The cable housing at the wrist of a clean-room load fork has a round opening of 16 mm in its right wall. It needs a cover that can be taken off from outside with a hand tool.

Take the wall's lower edge and the line through the wrists as datum. The opening's centre is 28 mm up and 58 mm behind that line. The wall is flat aluminium, 12 mm thick and 48 mm high. Its flat part ends 80 mm behind the line, and the cover must not stand over any edge.

Nothing presses on the cover but a cloth with alcohol. It moves with the fork past fixed frames, so it should stay close to the wall. Dust should stay inside the housing; no liquid has to be held. Quantity: 24 a year.

With no load to carry, a flat piece of sheet is enough. The cover is cut by laser from 1.5 mm aluminium 5052, deburred and painted; there is no fold and no tool to pay for.

It measures 34 × 40 mm with 2 mm corners. That overlaps the 16 mm opening by 9 mm at the sides, 7 mm above and 17 mm below, and it lies flat on the wall without a gasket, which is enough against dust. It stays 5 mm inside the end of the flat wall and 5 mm below its top.

The extra height below the opening is for the screws. Two M3 with low button heads sit side by side there, 18 mm apart and 18 mm below the opening's centre, in solid wall. Two screws also keep the cover from swinging aside.

CAD program (FreeCAD, mm):

```python
"""Port cover.

The origin is the middle of the face that lies on the wall: 23 mm above the wall's lower edge,
58 mm behind the line through the wrists, and so 5 mm below the opening's centre.
x points out of the wall, y to the rear and z up.
"""

import FreeCAD as App
import Part
from FreeCAD import Vector

CLEARANCE = {3: 3.4}
PORT_COVER = (1.5, 34, 40)
PORT_SCREWS = [(-9, -13), (9, -13)]

thickness, width, height = PORT_COVER
part = Part.makeBox(thickness, width, height, Vector(0, -width / 2, -height / 2))
corners = [e for e in part.Edges if e.BoundBox.XLength > thickness / 2]
part = part.makeFillet(2, corners)

# Clearance holes for a row of screws
r = CLEARANCE[3] / 2
holes = [Part.makeCylinder(r, thickness + 1, Vector(-0.5, y, z), Vector(1, 0, 0)) for y, z in PORT_SCREWS]
part = part.cut(holes)

result = part
Part.show(result)
```
